In the shoulder of an indoor robot arm, an opening of 30 x 86 mm in the deck lies over the cable harness and has to be closed to IP40, yet stay easy to open. Round it the casting has a flat milled seat of 50 x 118 mm, beyond whose long sides the deck slopes away, with four M4 threads on a 36 x 100 mm rectangle, all centred on the opening. The upper arm's hub swings 15 mm above the seat, and with the arm leaned fully back its rear wall comes down to 8 mm above the seat's rear edge. The part carries no load beyond a hand or a dropped tool, and 800 are needed a year.

A flat seat and no working load need only a flat lid. I laser cut it from 1.5 mm aluminium 5052, deburr it and paint it to match the casting.

At 48 x 112 mm it laps the opening by 9 mm along the sides and 13 mm at the ends, and stays inside the milled seat. Each Ø4.5 hole lies 6 mm from both edges, and the corners have a 6 mm radius about the same centres, so the metal round each screw is even. With M4 cap heads 4 mm high, the lid and its screws stand 5.5 mm above the seat, which leaves at least 2.5 mm under the arm when it is leaned fully back. Higher heads or a thicker lid would use that up. Four screws open it.

The part in CadQuery (millimetres):

```python
"""Deck plate."""

import cadquery as cq

CLEAR = {2.5: 2.9, 3: 3.4, 4: 4.5, 5: 5.5, 6: 6.6, 8: 9, 10: 11}


def pairs(*spots):
    """Each spot and its mirror image, left and right."""
    return tuple((side * x, y) for x, y in spots for side in ((-1, 1) if x else (1,)))


DECK_PLATE = (48, 112, 6)
DECK_SHEET = 1.5
DECK_SCREWS = pairs((18, 50), (18, -50))

width, length, radius = DECK_PLATE
thickness = DECK_SHEET

plate = (
    cq.Workplane("XY")
    .box(width, length, thickness, centered=(True, True, False))
    .edges("|Z")
    .fillet(radius)
    .faces(">Z")
    .workplane(origin=(0, 0, thickness))
    .pushPoints(DECK_SCREWS)
    .hole(CLEAR[4])
)

result = plate
```
